- Datum: fan axis at this shell's outer face; z inward, y minus toward the bay floor.
- Job: cover the outlet face of a plug-in fan module, close its right side and front, and be the firm seat that the fan is pressed on with 20 to 25 N.
- Fan: 92 mm square, flange z 5 to 9, 4.4 mm holes at ±41.25.
- Bay: 100.6 mm wide, 48.6 mm deep; floor at y -47.5 with 2.4 mm slots at x -23.5 and 30.5, z 0 to 8.5, and open at the plug, where this shell's lug (x -40 to -33, z 0 to 8) reaches y -50.7.
- Inlet shell: outer face at z 48. Posts on the right at y -38 to -32.2 and 37.2 to 44, tops at z 21.2. Hook at y 16.5 to 30.5, z 36.8 to 39. Front open at x ±16.7 for this shell's apron.
- Hand-side cover: hooks at x ±23.1 to ±34.9, pulling at z 1.4, y 49.5 to 50.
- Left wall: tabs at y -35.5 to -23 and 10 to 25, pulling at z 1.4. Its foot, at x -38.25 to -34.75, y -48.95 to -46.3, z 6.2 to 9.2, stands in this shell's lug and passes a push on the plug to the fan's flange.
- V-0 plastic; 100,000 a year.

This shell goes on last and closes everything, so each joint is a snap and the material is PC-ABS V-0, injection moulded.

The seat is at z 5, exactly where the fan's flange lies, because the fan is pressed against it. Barbed pegs and stubs enter the fan's holes.

The right wall is 2.3 mm thick at the rim and thins to 1.9 at its far edge; the draft is all inside, so the outside stays flat against the bay. It is stepped round the two posts, and a rib behind each post's top props it. One slot takes the inlet shell's hook; three more lie nearer the outer face.

The apron is 1.35 mm thick, which leaves 0.15 mm to the fan, and stops short of the fan's corners. The guide pins are flat, 1.8 mm thick, so they have 0.3 mm a side in their slots, and they taper to 0.6 mm at the tip. Wall and apron each need a slide.

CAD program (FreeCAD, mm):

```python
"""Outlet shell. Drawn with z inward from its outer face, then mirrored: the result runs inward from z 0 to -48."""

import math

import FreeCAD as App
import Part
from FreeCAD import Vector

DRAFT = 0.6
WIDTH, HEIGHT, FRONT, BACK, CORNER = 100, 48, -47.5, 54, 3.3
SIDE, MID = WIDTH / 2, HEIGHT / 2
PLATE, WALL, FRONT_WALL, RIM, SEAT, APRON = 2.5, 2, 1.35, 8, 5, 16.5
WINDOW, WINDOW_R = 90, 53.3
LUG_X, LUG_Y = (-40, -33), -50.7
PIN_TIP = -54
FIN_T, FIN_X = 1.8, (-23.5, 30.5)
EYE_X, EYE_Y = (39.6, 44.8), (-41, -38)
PEG_W, PEG_BACK, PEG_CATCH, BARB, STUB_D, STUB_H = 2.4, -39.6, 9.2, 1, 4.1, 9
SLOT_X, SLOT_Y = (22.5, 35.5), (48.7, 52.8)
LEDGE, SLOT_LEDGE, TAB_LEDGE = 1.4, 50, -47.3
TABS_Y, TAB_X = ((-35.5, -23), (10, 25)), -46.5
WALL_Y, SEAM_Y, POST_H, SEAM = (-38, 44), (-32, 37), 27, 0.2
WALL_SLOTS = [(-35, -27, 33, 35.5), (18, 34, 33, 35.5), (19, 27, 27, 29.5), (16, 31, 9, 11.5)]  # y from, to, z from, to, with z from the inlet shell's outer face
FAN = 92
HOLE_PITCH = 82.5


def rect(u0, u1, v0, v1):
    u0, u1 = sorted((u0, u1))
    return [(u0, v0), (u1, v0), (u1, v1), (u0, v1)]


def square(half):
    return rect(-half, half, -half, half)


def both_sides(half):
    """An outline that is symmetric about its first axis."""
    return half + [(u, -v) for u, v in reversed(half)]


def pad(axis, outline, start, end):
    """Sketch an outline (X: y, z; Y: x, z; Z: x, y) at start and extrude it to end."""
    if axis == "X":
        points, way = [Vector(start, u, v) for u, v in outline], Vector(1, 0, 0)
    elif axis == "Y":
        points, way = [Vector(u, start, v) for u, v in outline], Vector(0, 1, 0)
    else:
        points, way = [Vector(u, v, start) for u, v in outline], Vector(0, 0, 1)
    return Part.Face(Part.makePolygon(points + points[:1])).extrude(way * (end - start))


def rounded(points, radius):
    """A closed wire along the points, with an arc at every corner."""
    arcs = []
    for i, corner in enumerate(points):
        before = (points[i - 1] - corner).normalize()
        after = (points[(i + 1) % len(points)] - corner).normalize()
        middle = (before + after).normalize()
        half = before.getAngle(after) / 2
        length = radius / math.tan(half)
        arcs.append((corner + before * length, corner + middle * (radius / math.sin(half) - radius), corner + after * length))
    edges = []
    for arc, following in zip(arcs, arcs[1:] + arcs[:1]):
        edges.append(Part.Arc(*arc).toShape())
        edges.append(Part.LineSegment(arc[2], following[0]).toShape())
    return Part.Wire(edges)


def drafted(outline, start, end, draft=DRAFT, radius=0):
    """Loft an outline of (x, y) from z = start to end, drawing in by the draft."""
    points = [Vector(x, y, start) for x, y in outline]
    near = rounded(points, radius) if radius else Part.makePolygon(points + points[:1])
    inset = abs(end - start) * math.tan(math.radians(draft))
    far = near.makeOffset2D(-inset, join=2).Wires[0].translated(Vector(0, 0, end - start))
    return Part.makeLoft([near, far], True)


def shell_outline(inset=0):
    x, y, c = SIDE - inset, FRONT + min(inset, FRONT_WALL), CORNER - inset / 5
    left, right, tip = LUG_X[0] + 0.75 * inset, LUG_X[1] - 0.75 * inset, LUG_Y + 0.75 * inset
    return [(-x, BACK - inset), (-x, y + c), (c - x, y), (left, y), (left, tip), (right, tip), (right, y), (x - c, y), (x, y + c), (x, BACK - inset)]


def air_window():
    return Part.makeCone(WINDOW_R, WINDOW_R + 0.1, SEAT).common(drafted(square(WINDOW / 2 + 0.1), SEAT, 0, 1))


def shell(seat):
    """What both shells share: face plate, rim, the fan's seat, and the catches for fan, hand-side cover and left wall."""
    hole, catch = HOLE_PITCH / 2, PEG_CATCH
    peg = pad("X", [(EYE_Y[0] - 0.5, 1), (PEG_BACK - 0.1, 1), (PEG_BACK, catch), (PEG_BACK + BARB, catch), (PEG_BACK + BARB, catch + 0.4),
                    (PEG_BACK - 0.2, catch + 2.2), (PEG_BACK - 1, catch + 2.2), (EYE_Y[0], PLATE), (EYE_Y[0] - 0.5, PLATE)], -PEG_W, PEG_W)
    peg = peg.common(drafted(rect(-PEG_W / 2, PEG_W / 2, FRONT, 0), 1, catch + 3))

    part = drafted(shell_outline(), RIM, 0, radius=1)
    outer_face = min(part.Faces, key=lambda f: f.CenterOfMass.z)
    part = part.makeFillet(0.7, outer_face.Edges)
    part = part.cut(drafted(shell_outline(WALL), RIM, PLATE))
    # Seat for the fan's rim, and a rib in each far corner
    part = part.fuse(pad("Z", square(FAN / 2 + 0.4), PLATE, seat))
    part = part.cut(pad("Z", square(WINDOW / 2), PLATE, seat))
    rib = Part.makeBox(6, 1.5, seat - PLATE, Vector(WINDOW_R + 2 - 3, -0.75, PLATE))
    for angle in (45, 135):
        part = part.fuse(rib.rotated(Vector(0, 0, 0), Vector(0, 0, 1), angle))
    part = part.cut(air_window())
    for s in (-1, 1):
        # Stub in the fan's far hole
        foot = Vector(s * hole, hole, PLATE)
        part = part.fuse(Part.makeCone(STUB_D / 2 + 0.05, STUB_D / 2 - 0.05, STUB_H, foot))
        part = part.cut(Part.makeCone(0.8, 0.9, STUB_H, foot))
        # Barbed peg through the fan's near hole, under its window
        part = part.cut(pad("Z", rect(s * EYE_X[0], s * EYE_X[1], *EYE_Y), 0, PLATE))
        part = part.fuse(peg.translated(Vector(s * hole, 0, 0)))
        # Window with a ledge for the hand-side cover's hook
        part = part.cut(pad("Z", rect(s * SLOT_X[0], s * SLOT_X[1], *SLOT_Y), 0, LEDGE))
        part = part.cut(drafted(rect(s * SLOT_X[0], s * SLOT_X[1], SLOT_LEDGE, SLOT_Y[1]), RIM, LEDGE))
    # Room for the left wall, with a ledge for each of its tabs
    part = part.cut(drafted(rect(-SIDE - 1, WALL + 0.1 - SIDE, TABS_Y[0][0] - 0.3, TABS_Y[1][1] + 0.3), RIM, 0))
    for start, end in TABS_Y:
        part = part.cut(pad("Z", rect(-SIDE, TAB_LEDGE, start - 0.2, end + 0.2), 0, PLATE))
        part = part.cut(pad("Z", rect(-SIDE, TAB_X + 0.3, start - 0.2, end + 0.2), 0, LEDGE))
    return part


def wall_section(outer, thick, way):
    """A wall that is flat outside and has its draft inside, from the rim to the far face."""
    return [(outer, RIM), (outer, HEIGHT), (outer + way * (thick - 0.4), HEIGHT), (outer + way * thick, RIM)]


step, blend = HEIGHT - POST_H - SEAM, 7

# stepped round the inlet shell's posts
wall = pad("Y", wall_section(SIDE, WALL + 0.3, -1), *WALL_Y)
wall = wall.fuse(pad("Y", [(SIDE - 1, RIM), (SIDE - WALL - 0.3, RIM), (SIDE - WALL - 0.4, PLATE), (SIDE - 1, PLATE)], *WALL_Y))
for start, end in ((WALL_Y[0], SEAM_Y[0] + SEAM), (SEAM_Y[1] - SEAM, WALL_Y[1])):
    wall = wall.cut(pad("X", rect(start, end, step, HEIGHT), 0, SIDE))

# a rib behind the top of each post
back, face = FAN / 2 + 0.3, SIDE - WALL
props = pad("Y", [(back, PLATE), (face, PLATE), (face, step + 2), (face - 0.4, step + 3), (back + 0.25, step + 3)], *WALL_Y)
props = props.common(
    drafted(rect(0, SIDE, WALL_Y[0] + 0.7, SEAM_Y[0] - 0.7), PLATE, MID)
    .fuse(drafted(rect(0, SIDE, SEAM_Y[1] + 0.7, WALL_Y[1] - 0.7), PLATE, MID))
)

# leaves the fan's corners open
apron = pad("X", wall_section(FRONT, FRONT_WALL, 1), -APRON - blend, APRON + blend)
for s in (-1, 1):
    opening = pad("Y", rect(s * APRON, s * SIDE, RIM, 2 * HEIGHT), FRONT, 0)
    apron = apron.cut(opening.makeFillet(blend, [e for e in opening.Edges if e.BoundBox.YLength > 1]))

part = shell(SEAT).fuse(wall).fuse(props).fuse(apron)
for y0, y1, z0, z1 in WALL_SLOTS:
    part = part.cut(pad("X", rect(y0, y1, HEIGHT - z1, HEIGHT - z0), SIDE - WALL - 1, SIDE))
# Flat guide pins with a lead-in both ways
for x in FIN_X:
    pin = [(x - u, y) for y, u in both_sides([(FRONT + 1, FIN_T / 2), (PIN_TIP + 1.5, FIN_T / 2), (PIN_TIP, 0.3)])]
    part = part.fuse(drafted(pin, RIM, 0))
    part = part.cut(pad("X", [(LUG_Y, 0), (PIN_TIP, 4.5), (PIN_TIP, 0)], x - FIN_T, x + FIN_T))

result = part.removeSplitter().mirror(Vector(0, 0, 0), Vector(0, 0, 1))
Part.show(result)
```
